- Closes the rear of a small motor, holds its rear bearing and serves as the rubbing face of a 4 N·m spring-applied brake.
- z runs backward from the frame's rear face.
- Frame: bore Ø100, four M4 threads on Ø108 at 45°. The rotor's air gap is 0.3 mm.
- Bearing: 17 × 40 × 12, from z −13 to −1, with a 1.9 mm wave washer behind it. The rotor is located at its other end and grows with heat.
- The winding ends at z −16.
- Brake: body Ø87, disc Ø62 rubbing at z 5, three M4 screws on Ø72.
- Fan cowl: 116.2 mm square inside, with four M5 screws at z 8, one in the middle of each side. A flat air guard lies against the shield at z 14, under the frame's screws.
- Indoors, two shifts a day, 600 a year.

The brake's linings rub directly on this piece, and that settles the material: grey iron stands the wear, where aluminium would score. I turn it from continuous-cast bar and keep the paint off the brake's face.

The spigot and the bearing seat are turned in one set-up, because together they keep the rotor central in its 0.3 mm gap. The seat runs 1.9 mm deeper than the bearing. That leaves room for the wave washer, and the outer ring can slide as the rotor grows.

The brake sits in a recess, Ø98 and 9 mm deep, which saves that much length. The 8 mm web under it takes the three M4 threads. The brake's torque puts at most 4 / (3 × 0.036) = 37 N across each screw. Its springs also pull each one lengthwise: with two rubbing faces, friction of 0.35 and a mean radius of about 25 mm, by some 4 / (2 × 0.35 × 0.025 × 3) = 76 N. An M4 bears both easily.

The rim round the recess is Ø116, so the cowl slides over it with 0.1 mm a side. It is 9 mm thick, which gives the cowl's M5 screws their thread and lets the four long frame screws pass through.

The part in FreeCAD (millimetres):

```python
"""End shield."""

import math

import FreeCAD as App
import Part
from FreeCAD import Vector

F7 = 0.08  # under size: spigot in the motor frame
CLEAR = {3: 3.4, 4: 4.5, 5: 5.5, 6: 6.6, 8: 9, 10: 11}  # ISO 273
MOTOR_BEARING = (17, 40, 12)  # ISO 15 6203
FRAME_END = 144
COWL_SCREW_AT = 152
SHIELD_D = 116
SPIGOT = 3
COWL_THREAD = (5, 11)
COWL_SCREWS = (0, 90, 180, 270)
SHIELD_END = 158
FRAME_SCREW_CIRCLE = 108
MOTOR_HUB_D = 52
MOTOR_BEARINGS_AT = (7, 131)
WAVE_WASHER = 1.9
STATOR_D = 100
BRAKE_AT, BRAKE_TURN, BRAKE_RECESS_D, SHIELD_BORE = 149, 135, 98, 26  # the brake's leads point into a corner of the cowl
BRAKE_CIRCLE = 72


def on_circle(d, angles, z=0):
    """Places on a hole circle."""
    return [Vector(d / 2 * math.cos(math.radians(a)), d / 2 * math.sin(math.radians(a)), z) for a in angles]


def between(count):
    """Evenly spaced angles that straddle the x axis."""
    return [360 * (k + 0.5) / count for k in range(count)]


def half_section(*corners, zero=0):
    """Outline of a turned piece: (diameter, station), with a third size for a chamfer or, if negative, a radius.

    Sized corners are square.
    """
    points = [Vector(c[0] / 2, 0, c[1] - zero) for c in corners]
    trimmed = []
    for i, c in enumerate(corners):
        p = points[i]
        size = c[2] if len(c) == 3 else 0
        back = (points[i - 1] - p).normalize()
        ahead = (points[(i + 1) % len(points)] - p).normalize()
        trimmed.append((p, size, back, ahead, p + back * abs(size), p + ahead * abs(size)))

    edges = []
    for i, (p, size, back, ahead, start, end) in enumerate(trimmed):
        edges.append(Part.LineSegment(trimmed[i - 1][5], start).toShape())
        if size > 0:
            edges.append(Part.LineSegment(start, end).toShape())
        elif size < 0:
            center = p + (back + ahead) * -size
            middle = center + (back + ahead).normalize() * size
            edges.append(Part.Arc(start, middle, end).toShape())
    return Part.Face(Part.Wire(edges))


def tap(r, angles, z, d, depth):
    """Radial thread holes, as cutters that stand 1 mm proud of the rim."""
    return [
        Part.makeCylinder(d / 2, depth + 1, p, Vector(p.x, p.y, 0))
        for p in on_circle(2 * (r - depth), angles, z)
    ]


def drill(places, d, depth):
    """Holes down from their places, as cutters."""
    return [Part.makeCylinder(d / 2, depth, p, Vector(0, 0, -1)) for p in places]


BRAKE_SCREWS = [BRAKE_TURN + angle for angle in between(3)]

spigot, hub = FRAME_END - SPIGOT, MOTOR_BEARINGS_AT[1] - 1
floor = MOTOR_BEARINGS_AT[1] + MOTOR_BEARING[2] + WAVE_WASHER
shield = half_section(
    (MOTOR_BEARING[1], hub, 0.5), (MOTOR_HUB_D, hub, 1), (MOTOR_HUB_D, spigot, -1.5), (STATOR_D - F7, spigot, 0.5), (STATOR_D - F7, FRAME_END),
    (SHIELD_D, FRAME_END), (SHIELD_D, SHIELD_END, 0.3), (BRAKE_RECESS_D, SHIELD_END, 0.5), (BRAKE_RECESS_D, BRAKE_AT),
    (SHIELD_BORE, BRAKE_AT), (SHIELD_BORE, floor), (MOTOR_BEARING[1], floor), zero=FRAME_END,
).revolve(Vector(0, 0, 0), Vector(0, 0, 1), 360)

holes = drill(on_circle(FRAME_SCREW_CIRCLE, between(4), SHIELD_END - FRAME_END), CLEAR[4], SHIELD_END - FRAME_END)
holes += drill(on_circle(BRAKE_CIRCLE, BRAKE_SCREWS, BRAKE_AT - FRAME_END), 4, BRAKE_AT - spigot)  # M4
holes += tap(SHIELD_D / 2, COWL_SCREWS, COWL_SCREW_AT - FRAME_END, *COWL_THREAD)

result = shield.cut(holes)
Part.show(result)
```
